A small plastic box holds a brass bar at up to 500 V DC, and its open front has to be closed so that no finger can touch the bar. The cover goes on by hand once the leads are connected and comes off only for service. It must also keep the bar in its pocket.

Measure from the middle of the box's rim. The rim is 34.6 × 13.6 mm outside. Each short end wall has a window 6.6 mm wide, from 7.25 to 10 mm below the rim, for holding the cover. The bar's top lies 1.5 mm below the rim. It has an M6 screw in the middle and M4 screws at 6.5 and 12 mm to each side, all flush, which the cover should not press on.

The standard test finger pushes with 10 N. Air reaches 80 °C. One per product, 20,000 a year.

A snap-on cover needs a plastic that bends without cracking and insulates at 80 °C, so it is injection moulded in flame-retardant PA6.

The plate is 38 × 15 mm and 2 mm thick, and overlaps the rim on all sides. A leg at each end, 6 mm wide and 1.2 mm thick, reaches down outside the box. Its barb grips the window's edge by about 0.5 mm. Snapping on strains the leg by 1.5 × 1.2 × 0.5 / 7.5² = 1.6%, which PA6 stands. The barbs are sloped at their tips, so the cover is simply pushed on.

Two feet under the plate end 0.1 mm above the bar and keep it down. They stand 3.75 mm from the middle and are 1.2 mm wide, so they meet the brass between the M6 and M4 screws.

The mould parts across the legs, and the barbs need no slides.

CAD program (build123d, mm):

```python
"""Junction cover."""

from build123d import *

DRAFT = 0.5
JUNCTION_W = 35
JUNCTION_H = 14
JUNCTION_D = 21
JUNCTION_T = 1.5
BAR_H = 14
BAR_Z = 5.5


def pad(x0, y0, x1, y1, z0, z1, mode=Mode.ADD, r=0, draft=DRAFT, plane=Plane.XY):
    """A rectangular rib or pocket that narrows from z0 to z1."""
    with BuildSketch(plane.offset(z0)) as outline:
        with Locations(((x0 + x1) / 2, (y0 + y1) / 2)):
            Rectangle(abs(x1 - x0), abs(y1 - y0))
        if r:
            fillet(outline.vertices(), r)
    return extrude(outline.sketch, z1 - z0, taper=draft, mode=mode)


end = JUNCTION_W / 2
with BuildPart() as cover:
    pad(-end - JUNCTION_T, 0, end + JUNCTION_T, 2, 0, JUNCTION_H / 2 + 0.5)
    with BuildSketch():  # snap legs
        Polygon((end, 1), (end, -7.5), (end - 0.6, -7.5), (end - 0.6, -8), (end + 0.4, -10), (end + 1.2, -10), (end + 1.2, 1), align=None)
        mirror(about=Plane.YZ)
    extrude(amount=3)
    for x in (-3.75, 3.75):  # they hold the bar down
        pad(x - 0.6, BAR_Z + BAR_H - JUNCTION_D + 0.1, x + 0.6, 1, 0, 3)
    mirror(about=Plane.XY)

result = cover.part
```
